Each of the two tail control surfaces on a drone is a hollow wedge whose formed shell, 0.75 mm ASA, is open on one flat side. This piece closes it. From the hinge line, the surface is 295 mm long and reaches back 45.4 mm at its inner end and 24.7 mm at its tip. The skin must start 0.5 mm behind that line, so that the hinge can bend. The shell's rim and a control horn are glued to its inner face, and a hinge strip with a 10 mm leg to its outer face. At 25 m/s the air presses on it with up to 383 Pa, about 4 N in all. It lives outdoors, and we need 80 a year.

The open side lies in one plane, so no forming tool is needed: a laser cuts the piece from flat sheet. ASA, like the shell, grows with it in the sun and takes the same glue and paint.

The outline is a plain trapezoid, 295 mm long, 44.9 mm deep at the inner end and 24.2 mm at the tip. It has no holes and no handed features, so one piece, turned over, serves left and right.

Half a millimetre is thick enough. At the inner end, where the panel is widest, full pressure bows it by about 0.15 mm if the glued edges hold it stiffly, and by 0.75 mm at the very worst. Thicker sheet would add weight behind the hinge, at the far end of the aircraft.

The part in OpenSCAD (millimetres):

```openscad
// Ruddervator skin.

$fn = 96;

TRAIL = 157;
RAKE = -0.07;
SLOPE = 0.085;
EDGE = 0.7;  // half the trailing edge's thickness
RUDDER_SPAN = [25.5, 320.5];
RUDDER_Y = 110;  // the hinge stands square to the root
CHORDS = [for (x = RUDDER_SPAN) TRAIL + RAKE * x - RUDDER_Y];
HINGE_GAP = 0.5;
FLAT_SKIN = 0.5;

function unit(v) = v / norm(v);

// On the flat side of a panel, ahead of its trailing edge.
function flat_point(x, ahead) = [x, TRAIL + RAKE * x - ahead, -SLOPE * ahead - EDGE];

// The hinge's frame: x along the hinge, y towards the trailing edge.
hinge_start = flat_point(RUDDER_SPAN[0], CHORDS[0]);
hinge_end = flat_point(RUDDER_SPAN[1], CHORDS[1]);
hinge_x = unit(hinge_end - hinge_start);
hinge_y = cross(unit([SLOPE * RAKE, -SLOPE, 1]), hinge_x);

function in_hinge(p) = [(p - hinge_start) * hinge_x, (p - hinge_start) * hinge_y];

// Both ends of the hinge, then the trailing edge from tip to root.
corners = [
    in_hinge(hinge_start),
    in_hinge(hinge_end),
    in_hinge(flat_point(RUDDER_SPAN[1], 0)),
    in_hinge(flat_point(RUDDER_SPAN[0], 0))
];

module outline() {
    difference() {
        polygon(corners);
        translate([-1, -1])
            square([norm(hinge_end - hinge_start) + 2, HINGE_GAP + 1]);
    }
}

// A flat piece, half to each side of its sketch.
module plate(thickness) {
    linear_extrude(height = thickness, center = true)
        children();
}

plate(FLAT_SKIN) outline();
```
